Two horizontal plates in a pipetting head hold the ends of four drive screws, with belt pulleys between them. Design the piece that keeps the plates apart at each corner; 600 a year.

The lower plate's top is the datum, and the upper plate's underside must be 17.0 mm above it. A 6 mm steel spigot passes through both plates and locates them. An M4 screw with a 9 mm washer, on top of the upper plate, clamps the stack; allow 2 kN.

When the ram pushes down, the lower plate is forced upward against your piece. The drive can give 560 N in all, shared by the four corners. The plates' edge is 8 mm from the spigot's axis. All four pieces must have the same length, or the screws' bearings will be tilted.

The load is pure compression, so a plain tube round the spigot is enough. The spigot already locates the plates, so the bore is 6.2 mm and slides over it freely.

The outside is 9.5 mm, slightly more than the washer, so the clamping force passes straight down through the wall. It also stays 3.2 mm inside the plates' edge. The section is π/4 x (9.5² - 6.2²) = 41 mm². The clamp's 2,000 N and the ram's 140 N together give about 52 MPa, far below the yield of 6061.

It is turned, drilled and parted off from bar at 17.0 mm, then anodised. Length is the only size that matters, so the four for one head should come from the same run. The tube has no flange or step and fits either way up.

The model, in FreeCAD:

```python
"""Plate spacer."""

import FreeCAD as App
import Part
from FreeCAD import Vector

PLATE_1_4 = 6.35
PULLEY_HUB = 11.5
PULLEY_NOSE = 4.5
P_UP = 25
RAM_Z = 32
RAM_STOP_L = 24
BEARING_PLATE_Z, PULLEY_ROOM = RAM_Z + RAM_STOP_L + P_UP, 0.5
P_BELT_Z = BEARING_PLATE_Z + PLATE_1_4 + PULLEY_ROOM + PULLEY_HUB
MOTOR_PLATE_Z = P_BELT_Z + PULLEY_NOSE + PULLEY_ROOM


def tube(bore, outside, length):
    r0, r1 = bore / 2, outside / 2
    return Part.makeCylinder(r1, length).cut(Part.makeCylinder(r0, length))


PLATE_SPACER, PLATE_SPACER_L = (6.2, 9.5), MOTOR_PLATE_Z - BEARING_PLATE_Z - PLATE_1_4

result = tube(*PLATE_SPACER, PLATE_SPACER_L)
Part.show(result)
```
